A compression spring pushes two 5 mm thick steel uprights apart, one fixed and one that swings through 8 degrees. Design the seat that holds the spring's end; both ends use the same one, so 40 are needed a year. The spring is 36 mm outside, of 2.5 mm wire, and presses with about 74 N at its shortest. Each upright has a 10.3 mm hole on the spring's axis, open from behind. The spring must not walk off while the upright tilts, and the seat should come away with hand tools for service. It lives near an engine, in salt air.

With only 74 N to carry, location decides the shape. I turn the seat from mild steel in three steps and zinc it against the salt.

A 30 mm spigot, 10 mm long, enters the spring's 31 mm bore and keeps the end coils centred as the upright tilts. Behind it a 38 mm flange, 4 mm thick, supports the whole coil. On the back a 10 mm stub drops into the upright's hole and sets the seat on the axis. The stub is 4 mm long in a 5 mm plate, so it never reaches through. An M6 thread runs along the middle, and a flange bolt from behind therefore draws the flange down on the upright instead of bottoming on the stub. Its head is 14.2 mm across the flange; a plain M6 cap head is only 10 mm and would drop into the 10.3 mm hole. For service the upright is swung away and the spring, still compressed there, is squeezed and lifted off the spigots; one bolt then frees the seat.

CAD program (build123d, mm):

```python
"""Spring seat."""

from build123d import *

def coil(outer, wire, coils, free, fitted, ends="closed"):
    return {"outer": outer, "wire": wire, "active_coils": coils, "free_length": free, "fitted_length": fitted, "ends": ends}


ANGLE_T = 5
RETURN_SPRING = coil(36, 2.5, 10, 135, 65)
SPRING_SEAT_T, SPRING_SPIGOT, SPRING_STUB = 4, (30, 10), (10, ANGLE_T - 1)
FAR = 2000
UP = (Align.CENTER, Align.CENTER, Align.MIN)


def stepped(steps, start=0, bore=0, edge=1):
    """A turned piece along z, from diameters and lengths, with both ends chamfered."""
    with BuildPart() as piece:
        for d, length in steps:
            with Locations((0, 0, start)):
                Cylinder(d / 2, length, align=UP)
            start += length
        if bore:
            Hole(bore / 2, FAR)
        rims = piece.edges().filter_by(GeomType.CIRCLE).group_by(Axis.Z)
        chamfer(rims[0] + rims[-1], edge)
    return piece.part


with BuildPart() as seat:
    add(stepped([SPRING_STUB, (RETURN_SPRING["outer"] + 2, SPRING_SEAT_T), SPRING_SPIGOT], -SPRING_STUB[1], edge=0.5))
    Hole(3, FAR)  # M6

result = seat.part
```
